- Purpose: carries a track idler's axle and sets the track's tension by hand.
- Datum: the track's middle plane.
- It is held in a slit clamp ring with a 58 mm bore, 25 mm wide, centred on the datum.
- The axle runs in two 3202 bearings (35 mm outside, 15.9 wide). Its collar puts their outer end faces 31 mm from the datum on each side. Both outer rings must be kept from moving outward.
- The track bends by about 118° round the idler. Its path must adjust by at least 10 mm either way.
- Room: the idler's wheels begin 38 mm from the datum on each side. The track's lugs sweep past 52 mm from the axle. The track frame's plates lie 16 to 24 mm from the datum on each side, and their edges come within 35.6 mm of the clamp ring's axis as the suspension moves. The outer plate can also shift by 0.5 mm in its screw holes, and the ring's pivot by 0.25 mm on its bolt.
- Load: 3.4 kN on the axle, when reversing at full pull.
- Mud and water; adjusted in the field with a common spanner.
- 120 a year.

Turning an off-centre bore moves the axle without slides or long screws, and the clamp ring locks it anywhere.

- **Throw:** 7. Round a 118° bend the path changes by 2 × 7 × sin 59° = 12 either way.
- **Body:** 57.93 across, to slide in the open clamp. A 70 head rests against the ring's face and sets the position along the axle. It passes the frame's outer plate with only 35.6 − 35 = 0.6 to spare, while plate and pivot can shift by 0.5 + 0.25 = 0.75, so the two may touch. The head must come down to 68: that leaves 35.6 − 34 − 0.75 = 0.85 at worst, and still a shoulder 5 wide.
- **Length:** 72 in all, which leaves 2 to the wheels at each end.
- **Bearings:** one 35 bore runs through for both, so their seats are in line. A circlip groove lies outside each. At the groove in the body, 3.5 of wall is left.
- **Adjustment:** six 6 mm holes round the head take a pin spanner. At worst the load turns it with 3,400 × 0.007 = 24 N m, which the clamp must hold.
- **Making:** 6061-T6 bar, turned, then bored off centre on the mill and anodised against mud and water.

The model, in FreeCAD:

```python
"""Eccentric."""

import math
import FreeCAD as App
import Part
from FreeCAD import Vector

AXLE_BOSS_W = 72
BEARING_OUT = 31
ARM_T = 25
WHEEL_BEARING, WHEEL_GROOVE = (15, 35, 15.9), (37, 1.6)  # 3202, and the groove of its DIN 472 circlip
HUB_PLAY = 0.07
ECCENTRIC_D = 58
ECCENTRIC_HEAD = 70
THROW = 7


def turned(*points):
    """A round piece about the z axis, its half section through corners (diameter, z)."""
    corners = [Vector(d / 2, 0, z) for d, z in points]
    face = Part.Face(Part.makePolygon(corners + corners[:1]))
    return face.revolve(Vector(0, 0, 0), Vector(0, 0, 1), 360)


def bearing_seats(point):
    """One bore for both bearings of an axle, with a circlip groove outside each."""
    d, (groove, width), end = WHEEL_BEARING[1], WHEEL_GROOVE, AXLE_BOSS_W / 2
    half = [(d, BEARING_OUT), (groove, BEARING_OUT), (groove, BEARING_OUT + width), (d, BEARING_OUT + width), (d, end - 0.5), (d + 1, end), (0, end)]
    return turned(*half, *[(a, -z) for a, z in half[::-1]]).translated(Vector(*point, 0))


def eccentric_blank():
    seat, end = ECCENTRIC_D - HUB_PLAY, AXLE_BOSS_W / 2
    return turned(
        (0, -end),
        (seat - 2, -end),
        (seat, -end + 1),
        (seat, ARM_T / 2),
        (ECCENTRIC_HEAD - 1, ARM_T / 2),
        (ECCENTRIC_HEAD, ARM_T / 2 + 0.5),
        (ECCENTRIC_HEAD, end - 0.5),
        (ECCENTRIC_HEAD - 1, end),
        (0, end),
    )


eccentric = eccentric_blank().cut(bearing_seats((THROW, 0)))

# for a pin spanner to DIN 1810 B
for k in range(6):
    angle = math.radians(30 + 60 * k)
    out = Vector(math.cos(angle), math.sin(angle), 0)
    floor = out * (ECCENTRIC_HEAD / 2 - 6) + Vector(0, 0, BEARING_OUT - 1)
    eccentric = eccentric.cut(Part.makeCylinder(3, 6 + 1, floor, out))

result = eccentric
Part.show(result)
```
